Two cable conduits leave the cast turret of a robot through one window. I need the part that closes the window and carries the conduits' end fittings.

Measure from the window's centre.
- Window: 86 × 42 mm, long side level.
- Milled seat round it: 120 × 64 mm, with M5 threads at 52 mm along and 24 mm across.
- Fittings: two, with M32 × 1.5 threads 8 mm long, side by side along the window at 24 mm each way. Their collars are 47 mm across at the widest.
- Plugs of 26 mm diameter must pass while the fittings are off.

The conduits bend with every move of the shoulder and tug at the fittings all day. Coolant splashes here. Allow for 400 a year, one on each robot, in the colour of the casting.

The fittings' threads decide the thickness. In 4.76 mm plate an M32 × 1.5 thread has three full turns; in 3 mm it would have two, which is little for a joint that is tugged all day. The threads are cut straight into the plate, so no lock nuts are needed behind it, where nobody could hold them.

The plate is 120 × 64 mm with 12 mm corners, the size of its seat. It overlaps the window by 17 mm at the ends and 11 mm above and below. The 48 mm spacing leaves 16 mm of steel between the threads and about 1 mm between the collars. The four 5.5 mm screw holes in the corners stay clear of both collars.

It is laser-cut from DC01, tapped, tumbled to smooth the edges that cables pass, and powder-coated with the threads masked. It lies on its milled seat without a gasket, which the splash test must confirm.

CAD program (FreeCAD, mm):

```python
"""Conduit plate."""

import FreeCAD as App
import Part
from FreeCAD import Vector

THICK_PLATE = 4.76
CLEARANCE = {3: 3.4, 4: 4.5, 5: 5.5, 6: 6.6, 8: 9, 10: 11, 12: 13.5, 16: 17.5}
FITTING = 32
FITTING_SPACING = 48
HARNESS_PAD = (120, 64)


def corners(width, height):
    return [(u * width / 2, v * height / 2) for u, v in ((1, 1), (-1, 1), (-1, -1), (1, -1))]


def panel(width, height, radius, thick):
    box = Part.makeBox(width, height, thick, Vector(-width / 2, -height / 2, 0))
    upright = [e for e in box.Edges if e.BoundBox.ZLength > thick / 2]
    return box.makeFillet(radius, upright)


def cutouts(points, d, thick):
    return [Part.makeCylinder(d / 2, thick + 2, Vector(u, v, -1)) for u, v in points]


CONDUIT_SCREWS = corners(HARNESS_PAD[0] - 16, HARNESS_PAD[1] - 16)
FITTINGS = [(0, -FITTING_SPACING / 2), (0, FITTING_SPACING / 2)]
CONDUIT_SPOTS = [(v, u) for u, v in FITTINGS]


def make_conduit_plate():
    plate = panel(*HARNESS_PAD, 12, THICK_PLATE)
    holes = cutouts(CONDUIT_SCREWS, CLEARANCE[5], THICK_PLATE) + cutouts(CONDUIT_SPOTS, FITTING, THICK_PLATE)
    return plate.cut(holes)


result = make_conduit_plate()
Part.show(result)
```
